A drone arm's hinge clicks open and shut by two face cams, and this is the upper one, held still in a plastic ear. Heights count from a ledge in the ear, on the hinge axis: below the ledge is a 9.7 mm bore, above it an 11.96 mm recess 1 mm deep, and two slots 4.76 mm wide pass right through, reaching 7.08 mm inboard and 7.88 mm outboard. The turning cam below is 9.4 mm across, with two lobes 2.4 mm high, 42° wide on top and with 36° flanks; they must nest square to the slots with their tops at -0.5. The arm's stops hold them a good 30° short of that nest, so they press with 50 to 73 N and turn with up to 0.36 N m. A 3 mm pin comes from below, with a 45° shoulder from -0.35 and an M2.5 thread from +0.5 to +3.2. The cover bears at +2.2, from 2.2 mm outboard of the axis onward, and leaves room up to +3.6 over the axis. Its edge meets the ear in a seam at +1, which on the front arms crosses the inboard slot. It is held by an M2 screw 5.5 mm outboard; 120,000 are needed a year.

Hard sliding flanks, lugs and a flange in so small a piece suit metal injection moulding. The steel is case-hardened against wear, and the threads are tapped.

- The cam face mirrors its partner: valleys at -0.5 and crests at -2.9, with 42° tops and 36° flanks. The crests lie in line with the slots, so that the partner nests square to them.
- An 11.8 mm flange rests on the ledge. Two lugs, 4.6 mm wide, go 1.3 mm further down into the slots and take the torque. At 0.36 N m each carries about 360 / (2 x 6) = 30 N, which the thin recess alone couldn't give a round flange.
- The outboard lug rises to the cover and holds its M2 thread over 3.5 mm. The inboard one stays below the seam.
- A 4 mm boss lengthens the M2.5 thread to 2.7 mm. A conical seat under it meets the pin's shoulder.

The part in FreeCAD (millimetres):

```python
"""Fixed cam. The ear's ledge, from which the brief counts heights, lies at z = 16.2; +x points outboard."""

import math
import FreeCAD as App
import Part
from FreeCAD import Vector

EAR_SEAM = 17.2
EAR_SCREW = 5.5
CAM_D = 9.4
CAM_RISE = 2.4
CAM_VALLEY = 15.7
CAM_CREST = 42
CAM_RAMP = 36
FLANGE_D = 11.8
FLANGE_LOW = 16.2
FLANGE_TOP = 18.4
LUG_WIDE, LUG_LOW, LUG_REACH = 4.6, 14.9, (7, 7.8)  # the two lugs, inboard and outboard, stand in the ear's slots
PIN_D = 3
PIN_SHOULDER = 15.85
PIN_THREAD = 2.5
THREAD_LOW, THREAD_TOP, THREAD_BOSS = 16.7, 19.4, 4


def polar(radius, angle, z):
    return Vector(radius * math.cos(math.radians(angle)), radius * math.sin(math.radians(angle)), z)


def post(x, y, d, z0, z1):
    """A round boss or hole."""
    return Part.makeCylinder(d / 2, z1 - z0, Vector(x, y, z0))


def sector(r0, r1, middle, arc, z0, z1):
    """Part of a ring."""
    wedge = Part.makeCylinder(r1, z1 - z0, Vector(0, 0, z0), Vector(0, 0, 1), arc)
    return wedge.cut(post(0, 0, 2 * r0, z0 - 1, z1 + 1)).rotated(Vector(), Vector(0, 0, 1), middle - arc / 2)


def lug(reach, top):
    """A lug from the axis out to +x, with its outer corners rounded."""
    block = Part.makeBox(reach, LUG_WIDE, top - LUG_LOW, Vector(0, -LUG_WIDE / 2, LUG_LOW))
    corners = [e for e in block.Edges if e.BoundBox.XMin > reach - 0.01 and e.BoundBox.ZLength > 1]
    return block.makeFillet(0.6, corners)


def flange(top):
    """The fixed cam's flange with its two lugs; the outboard one takes the cover screw, the inboard one stays under the cover's seam."""
    inboard = lug(LUG_REACH[0], EAR_SEAM - 0.1).mirror(Vector(), Vector(1, 0, 0))
    outboard = lug(LUG_REACH[1], top)
    return post(0, 0, FLANGE_D, FLANGE_LOW, top).multiFuse([inboard, outboard]).removeSplitter()


def cam_ring(foot, valley):
    """A face cam below its flat foot: valleys on the y axis, and two flat-bottomed lobes on the x axis."""
    def blade(angle, z):
        corners = [polar(r, angle, h) for r, h in ((1, foot), (6, foot), (6, z), (1, z))]
        return Part.makePolygon(corners + corners[:1])

    start, crest = CAM_CREST / 2 + CAM_RAMP, valley - CAM_RISE
    blades = [blade(start - CAM_RAMP * k / 4, valley - CAM_RISE * k / 4) for k in range(5)]
    ramp = Part.makeLoft(blades, True, False, False, 8)
    ramps = [
        ramp,
        ramp.mirror(Vector(), Vector(0, 1, 0)),
        ramp.mirror(Vector(), Vector(1, 0, 0)),
        ramp.rotated(Vector(), Vector(0, 0, 1), 180),
    ]
    lands = [
        sector(1, 6, turn + middle, arc, z, foot)
        for turn in (0, 180)
        for middle, arc, z in ((90, 180 - 2 * start, valley), (0, CAM_CREST, crest))
    ]
    ring = ramps[0].multiFuse(ramps[1:] + lands)
    return ring.common(post(0, 0, CAM_D, crest - 1, foot + 1))


cam = flange(FLANGE_TOP).cut(post(0, 0, CAM_D - 0.2, 0, FLANGE_LOW))
cam = cam.multiFuse([
    post(0, 0, THREAD_BOSS, FLANGE_TOP, THREAD_TOP),
    cam_ring(FLANGE_LOW + 0.5, CAM_VALLEY),
]).removeSplitter()

bore, relief = PIN_D / 2 + 0.125, PIN_THREAD / 2 + 0.05
bore_top = PIN_SHOULDER + PIN_D / 2 - bore
relief_low = PIN_SHOULDER + PIN_D / 2 - relief
cam = cam.cut(post(0, 0, 2 * bore, 0, bore_top))
cam = cam.cut(Part.makeCone(bore, relief, relief_low - bore_top, Vector(0, 0, bore_top)))
cam = cam.cut(post(0, 0, 2 * relief, relief_low, THREAD_LOW))

# M2.5 and M2
cam = cam.cut(post(0, 0, PIN_THREAD, 0, THREAD_TOP))
cam = cam.cut(post(EAR_SCREW, 0, 2, 0, FLANGE_TOP))

result = cam.removeSplitter()
Part.show(result)
```
